Two of these clamp a net pole to a trampoline's leg. All positions are from the leg tube's axis. The leg is 45 mm in diameter. The pole, 38 mm in diameter, runs parallel to it, 61.5 mm outward, with a spacer 32 mm wide between them. On the inward side a steel saddle, 3 mm thick at the nuts, lies across the leg. Its nut face is 37.5 mm from the axis, and its two 9 mm holes are 54 mm apart. M8 locknuts 9.2 mm high go on there, and a soft cap needs 10 mm of thread beyond each.

The clamp must slide on from the pole's side past both tubes. The nuts are tightened to 3.1 kN per arm; a haul on the pole needs 2.6 kN of that. It stands in the rain. Yearly need: 160,000.

This is a belt round the pole with a thread at each end, so I form it from one steel wire. The wire is 7.14 mm, close to an M8 thread's pitch diameter. The threads are rolled on while it is straight, and no metal is cut away.

The arms stand 54 mm apart to suit the saddle. That leaves 46 mm between the thread crests, so they pass the 45 mm leg. The crown is bent to the pole's 38 mm, and each arm flares 4° from there to the wider spacing.

The arms end 20 mm beyond the nut face, enough for nut and cap. The thread is 30 mm long, so it runs through the saddle with 7 mm to spare for drawing up, and stops clear of the bend. 3.1 kN on an M8 thread's stress area of 36.6 mm² is 85 MPa, so S235 is enough and bends easily. Zinc plating keeps the threads free.

The part in CadQuery (millimetres):

```python
"""U-bolt. The origin is the middle of one arm's tip; the leg's axis runs along Z at X = 57.5, Y = 27, and the pole lies beyond it toward +X."""

from math import asin, cos, degrees, radians, sin, tan
import cadquery as cq

TUBE = 45  # rails and legs
RING_OUTSIDE = 3660
RAILS = 12
STRAIGHT = 70
RAIL_ARC = 360 / RAILS
RING_R = (RING_OUTSIDE - TUBE) / 2 - STRAIGHT * tan(radians(RAIL_ARC / 4))
POLE = 38
WEDGE_GAP = 20
BOLT_WIRE, BOLT_THREAD, THREAD_LENGTH = 7.14, 8, 30  # M8 rolled on 9/32 in wire; ISO 7040 nuts, 5 Nm over their running torque, pull 3.1 kN each
BOLT_INSIDE = TUBE + 1
BOLT_PROUD = 20
SADDLE_NECK = 15
POLE_R = RING_R + TUBE / 2 + WEDGE_GAP + POLE / 2
BOLT_R, CROWN_R = (BOLT_INSIDE + BOLT_THREAD) / 2, (POLE + BOLT_WIRE) / 2
NUT_R = RING_R - TUBE / 2 - SADDLE_NECK
FLARE = degrees(asin((BOLT_R - CROWN_R) / (POLE_R - RING_R)))  # the bolt lies round the pole like a belt, and flares to clear the upright
RAIL_X = RING_R - NUT_R + BOLT_PROUD
POLE_X = RAIL_X + POLE_R - RING_R


def around(x, r, angle):
    """A point on the circle of radius r about (x, BOLT_R), by its angle from -Y."""
    return x + r * sin(radians(angle)), BOLT_R - r * cos(radians(angle))


course = (
    cq.Workplane("XY")
    .moveTo(0, 0)
    .lineTo(RAIL_X, 0)
    .threePointArc(around(RAIL_X, BOLT_R, FLARE / 2), around(RAIL_X, BOLT_R, FLARE))
    .lineTo(*around(POLE_X, CROWN_R, FLARE))
    .threePointArc(around(POLE_X, CROWN_R, 90), around(POLE_X, CROWN_R, 180 - FLARE))
    .lineTo(*around(RAIL_X, BOLT_R, 180 - FLARE))
    .threePointArc(around(RAIL_X, BOLT_R, 180 - FLARE / 2), (RAIL_X, 2 * BOLT_R))
    .lineTo(0, 2 * BOLT_R)
    .wire()
)

threads = (
    cq.Workplane("YZ")
    .pushPoints([(0, 0), (2 * BOLT_R, 0)])
    .circle(BOLT_THREAD / 2)
    .extrude(THREAD_LENGTH)
)

bolt = cq.Workplane("YZ").circle(BOLT_WIRE / 2).sweep(course).union(threads)

result = bolt
```
